Design the sheet from which a servo motor's 40 mm stator stack is built, 200,000 a year. Centred on the shaft, an aluminium frame bored 170 JS7 must still grip the stack when both are 80 K warmer, a 5 mm key pin reaches in to a radius of 82.9 mm at 180 degrees, and the rotor inside is 110.72 mm across, with six poles of 52 degrees that give 0.32 T in the gap at up to 175 Hz. Nine coils of 56 turns of 1.4 mm wire, each spanning three slots, need one insulated slot for each of their sides.

Nine coils have 18 sides, so there are 18 slots. The sheet is stamped in a progressive die from 0.5 mm M400-50A, and a thin adhesive bonds it to the next one.

The outside is 170.25 mm, with 0.06 mm of tolerance either way. With the frame's own tolerance at least 0.17 mm of grip remains, and aluminium's extra growth takes 0.15 mm of it. The 112 mm bore leaves 0.64 mm to the rotor.

The teeth have parallel sides 7 mm apart. Each gathers the flux of 19.5 mm of bore, so it carries 0.32 x 19.5 / 7 = 0.9 T. The ring behind the slots is thinnest at the key notch, 7 mm. Half a pole's flux passes there, 0.32 x 25 / 7 = 1.1 T, which the steel carries easily. The 3 mm slot mouths let the 1.4 mm wires pass. The notch is 5.1 mm wide for the pin.

The model, in build123d:

```python
"""Stator lamination."""

import math
from build123d import *

FIT = 0.1
SHRINK = 0.25  # the housing's grip on the stator, which loses 0.15 when 80 K warmer
STATOR_D = 170
STATOR_BORE = 112
SHEET = 0.5
SLOTS = 18
SLOT = dict(near=57.8, far=75.5, tooth=7, radius=3)
SLOT_MOUTH = 3
STATOR_PIN_D = 5
NOTCH_DEPTH = 2.5


def tan(degrees):
    return math.tan(math.radians(degrees))


def outline(points, plane=Plane.XY):
    """A polygon whose corners are rounded where a point has a third number."""
    area = sum(a[0] * b[1] - a[1] * b[0] for a, b in zip(points, points[1:] + points[:1]))
    points = points if area > 0 else points[::-1]
    with BuildSketch(plane) as sketch:
        Polygon(*[p[:2] for p in points], align=None)
        for radius in sorted({p[2] for p in points if len(p) > 2}):
            corners = [p[:2] for p in points if p[2:] == (radius,)]
            fillet([v for v in sketch.vertices() if any(math.dist((v.X, v.Y), c) < 1e-5 for c in corners)], radius)
    return sketch.sketch


def slot_points(near, far, tooth, radius, inset=0):
    """A stator slot on the x axis between parallel teeth, made smaller by inset at its flanks and floor."""
    half_pitch = 180 / SLOTS
    flank = lambda x: x * tan(half_pitch) - (tooth / 2 + inset) / math.cos(math.radians(half_pitch))
    floor = far - inset
    return [(near, -flank(near)), (floor, -flank(floor), radius - inset), (floor, flank(floor), radius - inset), (near, flank(near))]


def punched_slot(slot, mouth, bore):
    """The slot with its mouth, which opens into the bore."""
    neck = [(slot["near"], mouth / 2), (bore / 2 - 1, mouth / 2)]
    return [(x, -y) for x, y in reversed(neck)] + slot_points(**slot) + neck


def notch(outside, pin, depth):
    """In the back of a lamination, for the pin that keys the stack."""
    return [(x - outside / 2, side * (pin + FIT) / 2) for x, side in ((depth, -1), (depth, 1), (-0.5, 1), (-0.5, -1))]


STATOR_NOTCH = notch(STATOR_D, STATOR_PIN_D, NOTCH_DEPTH)
outside = STATOR_D + SHRINK
bore = STATOR_BORE
slot = SLOT
mouth = SLOT_MOUTH
key = STATOR_NOTCH

with BuildPart() as sheet:
    with BuildSketch():
        Circle(outside / 2)
        Circle(bore / 2, mode=Mode.SUBTRACT)
        with PolarLocations(0, SLOTS):
            add(outline(punched_slot(slot, mouth, bore)), mode=Mode.SUBTRACT)
        add(outline(key), mode=Mode.SUBTRACT)
    extrude(amount=SHEET)

result = sheet.part
```
